This box stands on top of a servo motor and turns the power socket sideways. Datum: the middle of its foot; x along the shaft, y across, z up.

Below is a pad, 37 mm in x by 35 in y, with M3 threads at 30 × 27 and a central pocket, 29 × 17, through which four 2.2 mm leads go down. A rubber gasket lies between.

The socket faces −y. It has a 35 mm square flange with M3 screws at 27 × 27, on a 0.8 mm gasket. Behind the flange come a 23 mm barrel, 7 mm long, and four solder cups, three of them live, on a 7 mm square, 3.6 mm thick and 4 mm longer. Keep 3 mm of air round the cups. Stay under 50 mm high.

Expect coolant, and people pulling on the cable. Foot screws are driven from above with the socket in place. 6,000 a year.

The socket's flange sets the height. With its axis 20 mm up it spans 2.5 to 37.5 mm, so the box is 38 mm high and its face 36 mm wide.

Reaching the foot screws shapes the rest. The face overhangs the foot, and behind it the body narrows to a 23 mm neck, 7 mm long. The two front screws stand beside this neck, where their 5.5 mm heads clear it by about 0.7 mm. The rear two lie behind the body. All four bear on raised seats, 5 mm high.

The walls run from about 2 mm, where the socket's bore enters the neck, to 5.5 mm at the sides behind it, and the box is pressure die cast in A380. The inside is cored from the foot, and one slide forms the socket's bore. That bore is over 27 mm wide round the solder cups, then steps in just behind them, where 3 mm of air remains.

Only the two gasket faces are milled. The socket's M3 threads are 6.5 mm deep, in the thick metal of the face.

The model, in CadQuery:

```python
"""Power box."""

from math import radians, tan
import cadquery as cq

STOCK = 0.5
PAD_W = 35
PAD_L = 37
BOX_H, BOX_FOOT_T, BOX_SEAT_H, BOX_PARTING = 38, 3.5, 5, 2.5
BOX_FACE, BOX_NECK, BOX_SHOULDER, BOX_BACK = -31, -17, -10, 5.5
BOX_FACE_W, BOX_NECK_W, BOX_BACK_W = 36, 23, 29
BOX_BEVEL = (7, 8)
BOX_WALL = 3
BOX_SCREWS = (30, 27)
POWER_AXIS = 20
POWER_HOLES = 27
POWER_BARREL_D = 23
POWER_BARREL_L = 7
CUP_L = 4
PITCH = {2.5: 0.45, 3: 0.5, 4: 0.7, 5: 0.8, 8: 1.25}
TAP_DRILL = {2.5: 2.05, 3: 2.5, 4: 3.3, 5: 4.2, 8: 6.8}
CLEARANCE = {2.5: 2.9, 3: 3.4, 4: 4.5, 5: 5.5}
TAP_DEPTH = {"front": 12, "rear": 8.5, "retainer": 9.5, "box": 8, "earth": 8, "power": 6.5, "signal": 6, "cover": 9.5, "hub": 22}


def drill_depth(d, depth):
    """A blind tapped hole is drilled three pitches deeper than its thread."""
    return round(depth + 3 * PITCH[d], 1)


def rounded_rectangle(width, length, radius):
    return cq.Sketch().rect(width, length).vertices().fillet(radius)


def tapped_hole(d, depth):
    """A blind tapped hole from z = 0 downward."""
    core, end = TAP_DRILL[d] / 2, drill_depth(d, depth)
    return (
        cq.Workplane("XZ")
        .polyline([(0, 0), (d / 2, 0), (d / 2, -depth), (core, -depth), (core, -end), (0, -end - core * tan(radians(20)))])
        .close()
        .revolve(360, (0, 0), (0, 1))
    )


BOX_ROOM_FRONT = BOX_NECK + 2


def receptacle_bore():
    """The bore for the receptacle's barrel; it leaves 3 mm of air round the solder cups"""
    r, step, throat = POWER_BARREL_D / 2, POWER_BARREL_L + CUP_L + 1, BOX_NECK_W / 2 - 2.1
    end = BOX_ROOM_FRONT - BOX_FACE + 2
    return (
        cq.Workplane("XY", origin=(0, BOX_FACE, POWER_AXIS))
        .polyline([(0, -2), (r + 2.8, -2), (r + 2.1, step), (throat, step), (throat - 0.5, end), (0, end)])
        .close()
        .revolve(360, (0, 0), (0, 1))
        .edges("%CIRCLE")
        .filter(lambda e: abs(e.Center().y - (BOX_FACE + step)) < 0.01)
        .fillet(1)
    )


def box_room():
    """The inside of the power box"""
    return (
        cq.Workplane("XY", origin=(0, (BOX_ROOM_FRONT + BOX_BACK - BOX_WALL) / 2, -STOCK))
        .placeSketch(rounded_rectangle(BOX_NECK_W - 2 * BOX_WALL + 1, BOX_BACK - BOX_WALL - BOX_ROOM_FRONT, 3))
        .extrude(BOX_H - BOX_WALL + STOCK, taper=1.6)
        .faces(">Z")
        .edges()
        .fillet(1)
        .cut(box_bevel(BOX_WALL * 0.7))
    )


def box_bevel(inset=0):
    back, top = BOX_BACK - inset, BOX_H - inset
    return (
        cq.Workplane("YZ")
        .polyline([(back, top - BOX_BEVEL[1]), (back, top), (back - BOX_BEVEL[0], top)])
        .close()
        .extrude(PAD_L, both=True)
    )


def power_box_casting():
    side = [(BOX_FACE_W / 2, BOX_FACE - 0.9), (BOX_FACE_W / 2, BOX_NECK), (BOX_NECK_W / 2, BOX_NECK), (BOX_NECK_W / 2, BOX_SHOULDER), (BOX_BACK_W / 2, BOX_SHOULDER), (BOX_BACK_W / 2, BOX_BACK)]
    outline = [*side, *[(-x, y) for x, y in side[::-1]]]
    plan = cq.Sketch().polygon([*outline, outline[0]]).vertices().fillet(1.3)
    parting = cq.Workplane("XY", origin=(0, 0, BOX_PARTING))
    body = parting.placeSketch(plan).extrude(BOX_H - BOX_PARTING, taper=0.9).cut(box_bevel())
    # Foot, with a raised seat at each corner
    foot = rounded_rectangle(PAD_L, PAD_W, 1.5)
    foot_top = cq.Workplane("XY", origin=(0, 0, BOX_PARTING)).placeSketch(foot).extrude(BOX_FOOT_T - BOX_PARTING, taper=3)
    foot_base = cq.Workplane("XY", origin=(0, 0, BOX_PARTING)).placeSketch(foot).extrude(-BOX_PARTING - STOCK, taper=3)
    seat = cq.Workplane("XY").placeSketch(rounded_rectangle(8, 8, 1.5)).extrude(BOX_SEAT_H - BOX_PARTING, taper=3).val()
    seats = (
        cq.Workplane("XY", origin=(0, 0, BOX_PARTING))
        .rarray(PAD_L - 8, PAD_W - 8, 2, 2)
        .eachpoint(lambda loc: seat.moved(loc), True)
    )
    return (
        body.union(foot_top)
        .union(foot_base)
        .union(seats)
        .cut(box_room())
        .cut(receptacle_bore())
    )


underside = cq.Workplane("XY", origin=(0, 0, -2 * STOCK)).box(2 * PAD_L, 3 * PAD_W, 2 * STOCK, centered=(True, True, False))
screw_holes = (
    cq.Workplane("XY")
    .rarray(*BOX_SCREWS, 2, 2)
    .circle(CLEARANCE[3] / 2)
    .extrude(BOX_SEAT_H + 0.5)
)
face = cq.Workplane("XZ", origin=(0, BOX_FACE, POWER_AXIS)).box(2 * PAD_L, 2 * BOX_H, 2, centered=(True, True, False))
power_hole = tapped_hole(3, TAP_DEPTH["power"]).val()
power_holes = (
    cq.Workplane("XZ", origin=(0, BOX_FACE, POWER_AXIS))
    .rarray(POWER_HOLES, POWER_HOLES, 2, 2)
    .eachpoint(lambda loc: power_hole.moved(loc), True)
)

result = power_box_casting().cut(underside).cut(screw_holes).cut(face).cut(power_holes)
```
